Three planets, 24,000 a year in all, run greased in a small gearbox between a 16-tooth sun and a 44-tooth ring of module 0.5 and 20 degrees, each on a hardened 3 mm pin 7.8 mm from the sun's axis. The sun is 9.3 mm over its tips and 7.05 mm at its roots, the ring 22.1 and 24.2 mm; the faces that the planet runs between are 8.3 mm apart. Each pin takes 171 N in short overloads, the planet turns on it at up to 629 rpm, and the meshes need a little backlash, about 0.11 mm at the sun and 0.05 mm at the ring.

The tooth count follows from the neighbours: (44 − 16) / 2 = 14. At 20 degrees, 14 teeth would be undercut, so the profile is shifted by 0.3 of the module, where (17 − 14) / 17 = 0.18 is enough. The tips come to 8.3 mm and the roots to 6.05 mm, which leaves 0.125 mm between tip and root at the sun. The teeth are thinned by 0.025 mm for backlash.

The gear is 7.5 mm long, so it floats by 0.8 mm between its faces. The 3.03 mm bore gives 0.03 mm of running play and leaves 1.5 mm of steel under the roots. Pressure on the pin is 171 / (3 × 7) = 8 MPa.

Case-hardened 16MnCr5 gives hard flanks and a hard bore, so the gear needs no bush. The blank is turned, hobbed, hardened and honed. Chamfers of 0.3 mm at the tooth ends and 0.25 mm at the bore take off the sharp edges.

The model, in CadQuery:

```python
"""Planet gear."""

from math import acos, cos, degrees, hypot, pi, radians, sin, tan
import cadquery as cq

MODULE, PRESSURE_ANGLE = 0.5, 20
PLANET_TEETH = 14
SHIFT = 0.3
PLANET_THINNING = 0.025
PLANET_L = 7.5
PLANET_BORE = 3.03
TOOTH_CHAMFER, BORE_CHAMFER = 0.3, 0.25


def polar(radius, angle):
    return radius * cos(radians(angle)), radius * sin(radians(angle))


def tip_d(teeth):
    return MODULE * (teeth + 2 + 2 * SHIFT)


def flank(teeth, shift, inner_d, outer_d, thinning=0, points=5):
    """(radius, angle from the tooth's middle) along one involute flank, from inner_d outward."""
    pressure = radians(PRESSURE_ANGLE)
    base = MODULE * teeth / 2 * cos(pressure)
    at_base = (pi / 2 + 2 * shift * tan(pressure) - thinning / MODULE) / teeth + tan(pressure) - pressure
    first, last = (tan(acos(min(2 * base / d, 1))) for d in (inner_d, outer_d))
    rolls = [first + (last - first) * k / (points - 1) for k in range(points)]
    return [(base * hypot(1, roll), degrees(at_base - roll + acos(1 / hypot(1, roll)))) for roll in rolls]


def gear_outline(teeth, shift, inner_d, outer_d, thinning=0):
    """An involute wheel with a tooth on +x; as a hole it is a ring gear with a gap on +x."""
    side, pitch = flank(teeth, shift, inner_d, outer_d, thinning), 360 / teeth
    (foot_r, foot), (tip_r, tip) = side[0], side[-1]
    outline = cq.Workplane("XY").moveTo(*polar(foot_r, -foot))
    for k in range(teeth):
        middle = k * pitch
        outline = (
            outline
            .spline([polar(r, middle - a) for r, a in side[1:]], includeCurrent=True)
            .threePointArc(polar(tip_r, middle), polar(tip_r, middle + tip))
            .spline([polar(r, middle + a) for r, a in reversed(side[:-1])], includeCurrent=True)
            .threePointArc(polar(inner_d / 2, middle + pitch / 2), polar(foot_r, middle + pitch - foot))
        )
    return outline.close()


teeth = PLANET_TEETH
length = PLANET_L
bore = PLANET_BORE
thinning = PLANET_THINNING

tip, root = tip_d(teeth), MODULE * (teeth - 2.5 + 2 * SHIFT)
blank = (
    cq.Workplane("XY")
    .circle(tip / 2)
    .circle(bore / 2)
    .extrude(length)
    .edges("%CIRCLE").edges(cq.selectors.RadiusNthSelector(-1)).chamfer(TOOTH_CHAMFER)
    .edges("%CIRCLE").edges(cq.selectors.RadiusNthSelector(0)).chamfer(BORE_CHAMFER)
)
wheel = gear_outline(teeth, SHIFT, root, tip + MODULE / 5, thinning).extrude(length)

result = blank.intersect(wheel)
```
